We need the plate that holds one side of a racing drone's camera and guards its lens; the same plate serves both sides. Datum is the camera's tilt axis, an M2 screw into the housing, whose side lies 7 mm from the craft's centreline.

The floor's top is 12 mm below the axis and the floor is 3 mm thick. The lid's underside is 11 mm above, and the lid 1.5 mm thick. Both have slots 2.1 mm wide that start 2.8 mm behind the axis and run forward, 4.98 mm long in the floor and 2.98 mm in the lid. The camera must have no play and keep the tilt it is set to.

The lens rim reaches 13.2 mm from the axis, at tilts of 10 to 40 degrees. A flat surface pushed against the nose must not touch it. Propeller tips pass 1 to 2 mm above the axis, on a circle of 44.45 mm radius centred 25.7 mm ahead and 53.0 mm from the centreline. Leave 2 mm. We build 8,000 a year.

The slots suit 2 mm sheet, so I rout the cheek from phenolic laminate of that thickness. Its tabs are 5 and 3 mm long, 0.02 mm more than the slots. That takes out the play without straining the plates much, but routing scatters more than this, so each tab is gauged and dressed. Small round reliefs at the tabs' roots let the shoulders seat.

A brow and a chin reach forward of the lens. The line across them is 13.3 mm from the axis, just outside the rim's 13.2 mm. A straight edge between them would pass the blade tips at about 1.3 mm, so I hollow it, which leaves 2.0 mm.

Two windows save mass. Between them a bar 5.2 mm high runs back from the hollow to the 2.2 mm screw hole and the rear upright. The screw pulls the cheek flat against the housing, and that friction holds the tilt.

The model, in CadQuery:

```python
"""Cheek. Lies flat: its x and y are the craft's y (aft) and z (up). The tilt axis is at x = -27.3, y = 17."""

import cadquery as cq

M2_CLEAR = 2.2
CAP_HEAD = 2
INSIDE_R = 0.8
BASE_T, TOP_T, CHEEK_T = 3, 1.5, 2
STANDOFF_L = 23
BASE_Z = CAP_HEAD  # it stands on the heads of the motor screws
DECK_Z = BASE_Z + BASE_T
TOP_Z = DECK_Z + STANDOFF_L
PIVOT_Y, PIVOT_Z = -27.3, 17
CHEEK_BACK, CHEEK_FOOT = -24.5, -33.5
CHEEK_NOSE = [(-33.5, TOP_Z, 4), (-40.5, 24, 3), (-37.3, 17.5, 3), (-43.5, 12.5, 2), (-37.5, 10, 3)]
CHEEK_WINDOWS = [[(-36, 19.5), (-29, 19.5), (-29, 25), (-32, 25)], [(-36, 14.3), (-29, 14.3), (-29, 8), (-31.5, 8)]]
FOOT_TAB = 5
HEAD_TAB = 3


def outline(corners):
    """A plate from its corners (x, y, radius)."""
    shape = cq.Workplane("XY").polyline([c[:2] for c in corners]).close().extrude(CHEEK_T)
    for x, y, radius in corners:
        if radius:
            corner = cq.selectors.NearestToPointSelector((x, y, CHEEK_T / 2))
            shape = shape.edges("|Z").edges(corner).fillet(radius)
    return shape


body = [(CHEEK_FOOT, DECK_Z, 1), (CHEEK_BACK, DECK_Z, 0), (CHEEK_BACK, TOP_Z, 0)] + CHEEK_NOSE
cheek = outline(body)
for length, root, high in (FOOT_TAB, DECK_Z, -BASE_T), (HEAD_TAB, TOP_Z, TOP_T):
    relief = (
        cq.Workplane("XY")
        .center(CHEEK_BACK - length - INSIDE_R, root)
        .circle(INSIDE_R)
        .extrude(CHEEK_T)
    )
    tab = (
        cq.Workplane("XY")
        .center(CHEEK_BACK - length / 2, root + high / 2)
        .rect(length, abs(high))
        .extrude(CHEEK_T)
    )
    cheek = cheek.cut(relief).union(tab)  # the relief lets the shoulder seat
for window in CHEEK_WINDOWS:
    cheek = cheek.cut(outline([(*corner, 1) for corner in window]))
cheek = cheek.faces(">Z").workplane(origin=(PIVOT_Y, PIVOT_Z, 0)).hole(M2_CLEAR)

result = cheek
```
